This part joins a hanging camera head to the vibration isolator above it, and is the fixed half of a clamp on the head's neck. Heights are measured down from the isolator plate's underside; x and y from the neck's axis.

- Plate above: eight M6 threads at x = ±63, y = ±17 and ±51. A round flange, 95 mm across, stands 3 mm down from its middle.
- Neck: 78 mm across, top at 15 mm, with an open 66 mm cup that must drain. It does so through two 4 mm holes in its wall, toward +x and -x, 32.5 mm down. Two straight grooves along x, 10.2 mm across, at y = ±41 and 24.1 mm down, take the cross bolts, which so key the neck and hold the head up while the clamp is slack.
- A loose jaw, 104 mm wide, fills the -x side from 15.3 to 33 mm down. It hangs on two M3 shoulder screws at x = -40, y = ±28.
- Two cross bolts along x, at y = ±41, 24 mm down, one from each end: 10 mm shank, M8 tip, 5 kN each.
- Load: 1.2 kN downward at 3 g, and 25 N m about the neck.
- Outdoor use; 25 a year.

The cross bolts come from opposite ends, so this half needs one plain 10 mm hole and one that ends in an M8 thread.

It is milled from one 6061 block, since 25 a year pay for no pattern. The lower block is 100 x 136 mm and 18 mm deep, the depth of neck that it grips. A slot 104.6 mm wide leaves the jaw 0.3 mm of play on each side, between two cheeks that guide it.

Above, a 7 mm deck carries two feet, 96 mm apart, so the plate's round flange fits between them. Eight pockets let the M6 heads sit under 6 mm of foot.

A 24 mm wide relief across the neck's seat splits the contact into separate lands and lets rain out. A pocket in each flank saves weight.

CAD program (CadQuery, mm):

```python
"""Mount adapter. The fixed half of the neck clamp; the other half is the jaw, between its cheeks.
z counts up from the block's underside; the isolator plate's underside is at z = 33."""

import math
import cadquery as cq

CLEAR = {3: 3.4, 4: 4.5, 5: 5.5, 6: 6.6, 10: 10.5}
NECK_D = 78
NECK_CUP_D = 66
ADAPTER_W = 136
ADAPTER_BLOCK_L, ADAPTER_L, ADAPTER_GAP = 100, 156, 96
ADAPTER_STEPS = (18, 25, 33)  # tops of block, deck and feet
ADAPTER_BOLTS = [(x, y) for x in (-63, 63) for y in (-51, -17, 17, 51)]
CROSS_BOLT_D, CROSS_BOLT_Y, CROSS_BOLT_Z, CROSS_BOLT_L, CROSS_THREAD_L = 10, 41, 9, 96, 14
JAW_W = 104
JAW_PLAY = 0.3
JAW_RELIEF = (83, 24)
JAW_SCREWS = [(-40, -28), (-40, 28)]


def rounded(size, r, low, high, x=0, y=0):
    """A block from z = low to high, centred on (x, y), with its upright edges rounded."""
    return (
        cq.Workplane("XY", origin=(x, y, low))
        .box(*size, high - low, centered=(True, True, False))
        .edges("|Z")
        .fillet(r)
    )


def neck_clamp(body, top):
    """Cuts the neck's seat and the cross bolts' holes, which adapter and jaw share."""
    seat = (
        cq.Workplane("XZ")
        .polyline([(0, 0), (NECK_D / 2 + 1, 0), (NECK_D / 2, 1), (NECK_D / 2, top), (0, top)])
        .close()
        .revolve(360, (0, 0), (0, 1))
    )
    body = body.cut(seat).cut(rounded(JAW_RELIEF, 3.5, 0, top))

    reamed = CROSS_BOLT_L - CROSS_THREAD_L
    for side in (-1, 1):
        face = cq.Plane(
            origin=(side * ADAPTER_BLOCK_L / 2, side * CROSS_BOLT_Y, CROSS_BOLT_Z),
            xDir=(0, 1, 0),
            normal=(side, 0, 0),
        )
        for d, depth in [(CROSS_BOLT_D, reamed), (CROSS_BOLT_D - 0.2, reamed + 0.8), (8, ADAPTER_BLOCK_L)]:
            body = body.cut(cq.Workplane(face).circle(d / 2).extrude(-depth))
    return body


block, deck, feet = ADAPTER_STEPS

part = (
    rounded((ADAPTER_BLOCK_L, ADAPTER_W), 2, 0, block)
    .cut(rounded((ADAPTER_L, JAW_W + 2 * JAW_PLAY), 3.5, 0, block, x=-ADAPTER_L / 2))
    .union(rounded((ADAPTER_L, ADAPTER_W), 3, block, feet))
    .cut(
        cq.Workplane("XY", origin=(0, 0, deck))
        .rect(ADAPTER_GAP, 2 * ADAPTER_W)
        .extrude(feet - deck)
    )
    .cut(cq.Workplane("XY", origin=(0, 0, block)).circle(NECK_CUP_D / 2).extrude(deck - block))
)
part = neck_clamp(part, block)

for x, y in ADAPTER_BOLTS:
    part = part.cut(rounded((35, 17), 8.4, block, feet - 6, x + math.copysign(9, x), y))

part = part.cut(
    cq.Workplane("XY", origin=(0, 0, feet)).pushPoints(ADAPTER_BOLTS).circle(CLEAR[6] / 2).extrude(-6)
)
part = part.cut(
    cq.Workplane("XY", origin=(0, 0, deck)).pushPoints(JAW_SCREWS).circle(3 / 2).extrude(block - deck)
)

for side in (-1, 1):
    part = part.cut(
        cq.Workplane("XY", origin=(-6 * side, side * (ADAPTER_W / 2 - 6), CROSS_BOLT_Z))
        .box(80, 12, 11)
        .edges("|Y")
        .fillet(3.5)
    )

result = part
```
